A small walking toy needs a base that carries its gearbox, battery and tail and also guides its two legs. Measured from the centre of its top face, with y to the rear, it takes M4 screws at x ±11.3, y −28.5 and −15.2, and another at x 0, y 44; the first four end 5.2 mm below that face and each needs a 3.2 mm nut underneath, while a battery box sits on a flat pad of 25 × 18 mm at y 13. The legs are 3.2 mm rods at x ±37.5, y −20.5 that slide 16 mm and rock 20 degrees fore and aft, pressing sideways with up to 22 N if the motor stalls; the base must stay light, fit a 120 mm circle and be made 5,000 times a year for indoor use.

Everything here is flat, so a sheet does the job, and at this volume a steel-rule die cuts outline and holes in one stroke without the cost of a mould. I choose ABS, 1.5 mm thick. The screws leave 5.2 − 3.2 = 2 mm for the sheet, so the nut still gets its full thread.

At 20 degrees a 3.2 mm rod needs 3.2 / cos 20° + 1.5 × tan 20° = 3.95 mm. A hole of 4.5 mm lets it rock freely and is also a normal clearance for M4, so all seven holes are alike. A stalled leg presses on the hole's edge with 22 / (3.2 × 1.5) = 4.6 MPa, which ABS bears easily.

The outline is a 105 mm disc. It leaves 7.5 mm of material outside the leg holes and 6.25 mm outside the tail's, and weighs about 13.5 g.

The part in FreeCAD (millimetres):

```python
"""Body plate. z = 0 is its underside; the top face, from which the brief measures, lies at z = 1.5."""

import FreeCAD as App
import Part
from FreeCAD import Vector

PLATE_D = 105
PLATE_T = 1.5
PLATE_HOLE = 4.5  # clears an M4 screw, and a leg at its full tilt
LEG_X = 37.5
AXLE_Y = -20.5  # the gearbox's axle, which drives the legs; their holes lie plumb under it
SCREW_X = 11.3
SCREW_ROWS = (-8, 5.3)  # fore and aft of the axle; the heads pass it on their way in
TAIL_Y = 44


def plate_holes():
    bracket = [(side * SCREW_X, AXLE_Y + row) for row in SCREW_ROWS for side in (-1, 1)]
    return [*bracket, (-LEG_X, AXLE_Y), (LEG_X, AXLE_Y), (0, TAIL_Y)]


plate = Part.makeCylinder(PLATE_D / 2, PLATE_T)
for x, y in plate_holes():
    plate = plate.cut(Part.makeCylinder(PLATE_HOLE / 2, PLATE_T + 2, Vector(x, y, -1)))

result = plate
Part.show(result)
```
